- Keeps the next tennis ball out of a feed disc's pocket while the ball in it drops, yet yields if a ball is already half in.
- Datum: a level seat in the hopper, with two 3.5 screws 56 apart; distances are behind the screw line.
- Drop hole: 78 mm, centred 109 behind. The pocket's mouth is 87 wide.
- A ball in the pocket reaches up to 10.9 below the seat's height; balls are 65.4 to 68.6 mm.
- The seat is level from 11 ahead to 11 behind. Two ribs then go on supporting from below, falling at 6°, until 41 behind.
- The hopper's floor lies about 2 above the seat, 33 ahead; balls roll on from there.
- A hand clearing a jam may press with 100 N over the hole.
- 3,000 a year.

Something that blocks a ball and also gives way is a leaf spring. I make it from one strip of 0.8 mm stainless 301, laser-cut, with two slight bends.

The tongue falls 6° from the seat. Over the hole's centre its underside is then 10.3 down, 0.6 above the largest ball in the pocket. It is 103 long and ends just past that centre. Its 70 width spans most of the mouth's 87; behind its end 39 stays open, too little for a ball. The end is rounded, so no corner catches the felt.

A ball that is half in lifts the tongue off the ribs. Pressed down, the tongue rests on them, so a hand's lever is 109 - 41 = 68. The stress is 100 x 68 / (70 x 0.8² / 6) = 910 MPa, which only spring-hard strip takes.

Ahead of the seat a 22 lip rises 6° to meet the hopper's floor, and balls roll over it.

The model, in CadQuery:

```python
"""Shield. Its tongue keeps the next ball out of the pocket over the drop hole, and gives way to one that is half in. Its lip meets the hopper's floor, so that balls roll over it.
The origin lies at the seat's height, midway between the screws and 39 behind their line; y runs back and z up."""

import math
import cadquery as cq

SHIELD_SEAT = (-50, -28)
SHIELD_LIP = 22
SHIELD_TONGUE = 103
SHIELD_SLOPE = 6
SHIELD_W = 70
SHIELD_T = 0.8
SHIELD_BEND_R = 4
SHIELD_SCREW_X = 28
SHIELD_SCREW_Y = -39
SHIELD_SCREWS = [(side * SHIELD_SCREW_X, SHIELD_SCREW_Y) for side in (-1, 1)]

half, (front, back) = SHIELD_W / 2, SHIELD_SEAT
outer_r = SHIELD_BEND_R + SHIELD_T
run = outer_r * math.sin(math.radians(SHIELD_SLOPE))
rise = outer_r * (1 - math.cos(math.radians(SHIELD_SLOPE)))

# The bent sheet in side view: the lip rises to the front, the tongue falls to the back
shield = (
    cq.Workplane("YZ")
    .moveTo(back, 0)
    .lineTo(front, 0)
    .tangentArcPoint((front - run, rise), relative=False)
    .polarLine(SHIELD_LIP, 180 - SHIELD_SLOPE)
    .polarLine(SHIELD_T, 90 - SHIELD_SLOPE)
    .polarLine(SHIELD_LIP, -SHIELD_SLOPE)
    .tangentArcPoint((front, SHIELD_T), relative=False)
    .lineTo(back, SHIELD_T)
    .tangentArcPoint((back + run, SHIELD_T - rise), relative=False)
    .polarLine(SHIELD_TONGUE, -SHIELD_SLOPE)
    .polarLine(SHIELD_T, -90 - SHIELD_SLOPE)
    .polarLine(SHIELD_TONGUE, 180 - SHIELD_SLOPE)
    .tangentArcPoint((back, 0), relative=False)
    .close()
    .extrude(half, both=True)
)

# Rounded far corners of the lip and the tongue
shield = shield.faces("<Y").edges("not |X").fillet(8)
shield = shield.faces(">Y").edges("not |X").fillet(half - 2)

screw_holes = cq.Workplane("XY").pushPoints(SHIELD_SCREWS).circle(4 / 2).extrude(SHIELD_T)
result = shield.cut(screw_holes)
```
